With this wheel a wearer sets the length of a prosthetic leg by thumb, outdoors and with damp hands. It turns an M14 screw whose hexagon head, 21 across flats and 8.8 high, sits in it.

Datum: the floor of the wheel's pocket, on the screw's axis.

- The pocket has radius 37, and the cradle closes it at z = 16. The head's top is also at z = 16 and must bear on the cradle; the wheel must never be clamped.
- In front, the pocket opens in a window 37 wide. The shin's face there lies 34 from the axis.
- A 5 mm ball, 28 in front of the axis, presses up on the wheel with about 14 N. It must hold the wheel against 0.37 N m, the most that a step puts on the thread.
- Screw and wheel shift up to 1.5 each way, fore and aft, at every step.

We build 100 legs a year.

ASA stands sun and rain, and a printed wheel needs no tool. It prints with the hexagon pocket upward.

A radius of 35.5 lets the rim stand 1.5 mm out of the shin's face for the thumb, and leaves the 1.5 mm of room that the wheel needs to shift. Eighteen grooves give grip.

The wheel is 14.8 high. Held by the screw's head, it floats 0.8 above the floor and 0.4 below the cradle, so only the head bears. The hexagon pocket is 21.4 across flats.

Underneath are twelve V-shaped dimples with 45 degree flanks. On these, 14 N at 28 mm holds 0.39 N m. While a step shifts the wheel 1.5 forward, the ball is only 26.5 mm from its axis and holds 0.37 N m, just what is needed. Friction adds to it, and is then the only margin; that has to be tested. The dimples are stretched by 3 mm along the radius, so the ball stays seated while the wheel shifts.

Six rooms open at the top lighten it, between spokes of 3 mm and over a floor of 4 that leaves 2 above the dimples.

The model, in CadQuery:

```python
"""Thumbwheel. Here z = 0 is its underside, 0.8 above the floor of its pocket."""

import cadquery as cq
from math import sqrt

CORE_D = 14
CORE_FLATS = 21
CORE_HEAD = 8.8
PUSH_PLAY = 0.2  # a side, between printed faces that are pushed together
LEAD_IN = 0.6
SHIN_Z, SHIN_LENGTH = 140, 175
SHIN_TOP = SHIN_Z + SHIN_LENGTH
CORE_FLOAT = 1.5  # screw and wheel shift so far each way, fore and aft
WHEEL_R, WHEEL_H, WHEEL_GROOVES, WHEEL_GROOVE_R, WHEEL_EDGE = 35.5, 14.8, 18, 1.2, 1
WHEEL_ROOMS, WHEEL_ROOM_R, WHEEL_SPOKE, WHEEL_FLOOR = 6, (16, 32), 3, 4
WHEEL_POCKET_DEPTH = 16
BULKHEAD_Z = SHIN_TOP - WHEEL_POCKET_DEPTH
WHEEL_FLOAT = 0.8  # under the wheel, so that the cradle never clamps it
WHEEL_Z = BULKHEAD_Z + WHEEL_FLOAT
DETENT_X = 28
DIMPLES, DIMPLE_D, DIMPLE_DEPTH = 12, 4.4, 2.2  # they are long along the radius, so the ball stays seated while the wheel follows the screw


def hexagon(flats):
    """The corner radius of a hexagon."""
    return flats / sqrt(3)


grooves = (
    cq.Workplane("XY")
    .polarArray(WHEEL_R, 0, 360, WHEEL_GROOVES)
    .circle(WHEEL_GROOVE_R)
    .extrude(WHEEL_H)
)
rim = (
    cq.Workplane("XY")
    .circle(WHEEL_R)
    .extrude(WHEEL_H)
    .cut(grooves)
    .edges("|Z")
    .fillet(WHEEL_EDGE)
    .rotate((0, 0, 0), (0, 0, 1), 180 / WHEEL_GROOVES)
)

bore = cq.Workplane("XY").circle(CORE_D / 2 + PUSH_PLAY).extrude(WHEEL_H)

# pocket for the ISO 4017 M14 head
head = (
    cq.Workplane("XY", origin=(0, 0, SHIN_TOP - CORE_HEAD - WHEEL_Z))
    .polygon(6, 2 * hexagon(CORE_FLATS + 2 * PUSH_PLAY))
    .extrude(CORE_HEAD)
)

spokes = (
    cq.Workplane("XY", origin=(0, 0, WHEEL_FLOOR))
    .polarArray(sum(WHEEL_ROOM_R) / 2, 0, 360, WHEEL_ROOMS)
    .rect(WHEEL_ROOM_R[1] - WHEEL_ROOM_R[0] + WHEEL_SPOKE, WHEEL_SPOKE)
    .extrude(WHEEL_H)
)
rooms = (
    cq.Workplane("XY", origin=(0, 0, WHEEL_FLOOR))
    .circle(WHEEL_ROOM_R[1])
    .circle(WHEEL_ROOM_R[0])
    .extrude(WHEEL_H)
    .cut(spokes)
    .edges("|Z")
    .fillet(WHEEL_SPOKE / 2)
)

dimples = (
    cq.Workplane("XY")
    .polarArray(DETENT_X, 0, 360, DIMPLES)
    .slot2D(2 * CORE_FLOAT + DIMPLE_D, DIMPLE_D)
    .extrude(DIMPLE_DEPTH - 0.2, taper=45)
)

wheel = (
    cq.Workplane("XY")
    .circle(WHEEL_R)
    .extrude(WHEEL_H)
    .edges("%CIRCLE")
    .chamfer(WHEEL_EDGE)
    .intersect(rim)
    .cut(bore)
    .cut(head)
    .faces(">Z")
    .edges(cq.selectors.BoxSelector((-CORE_D, -CORE_D, 0), (CORE_D, CORE_D, 2 * WHEEL_H)))
    .chamfer(LEAD_IN)
    .cut(rooms)
    .cut(dimples)
)

result = wheel
```
